Seal the joint between a motor's flat top and the hollow connector base that stands on it. Coolant and oil splash the outside; leads and screws pass through the middle.

From the centre of the joint: the base's rim is 41 mm square outside with 4.5 mm corners, and 2.5 mm wide. The base stands on four metal feet, 4.5 mm across at their ends, at (±15.4, ±8.5), which hold the rim 1.7 mm off the flat. Each foot stands in a round spot face in the flat, 4.9 mm across and 0.5 mm deep. M3 screws pass at (±14.7, ±14.7). Neither feet nor screws may be fouled, and the seal should stay put while the base is lowered on. 10,000 a year.

The feet fix the gap at 1.7 mm, so a flat gasket can't be crushed and needs no groove. I cut it from 2 mm nitrile sheet, which stands oil and coolant; the gap then squeezes it by 15%.

The outside is 41.8 mm square, 0.4 mm past the rim all round, so a small shift still leaves the rim covered. The opening is two overlapping rectangles. One, 32.8 mm square, clears the screws. The other, 35.7 x 21.9 mm, reaches out round the feet with 0.2 mm to spare at their ends. The feet therefore locate the gasket, and it needs no glue. Its narrowest strip, beside the feet, is 3 mm wide.

The part in FreeCAD (millimetres):

```python
"""Pedestal gasket. The pedestal's feet locate it."""

import FreeCAD as App
import Part
from FreeCAD import Vector

CLEARANCE = {2.5: 2.9, 3: 3.4, 4: 4.5, 6: 6.6}
POWER_SCREWS = 29.4
PEDESTAL_FOOT = 41
PEDESTAL_R = 4.5
FOOT_GASKET = 2
FOOT_AT = (15.4, 8.5)
FOOT_SPOT = (4.9, 0.5)


def rounded_plate(length, width, radius):
    plate = Part.makeBox(length, width, FOOT_GASKET, Vector(-length / 2, -width / 2, 0))
    corners = [e for e in plate.Edges if e.BoundBox.ZLength > FOOT_GASKET / 2]
    return plate.makeFillet(radius, corners)


gasket = rounded_plate(PEDESTAL_FOOT + 0.8, PEDESTAL_FOOT + 0.8, PEDESTAL_R)
gasket = gasket.cut(rounded_plate(POWER_SCREWS + CLEARANCE[3], POWER_SCREWS + CLEARANCE[3], CLEARANCE[3] / 2))
gasket = gasket.cut(rounded_plate(*[2 * v + FOOT_SPOT[0] for v in FOOT_AT], FOOT_SPOT[0] / 2))

result = gasket.removeSplitter()
Part.show(result)
```
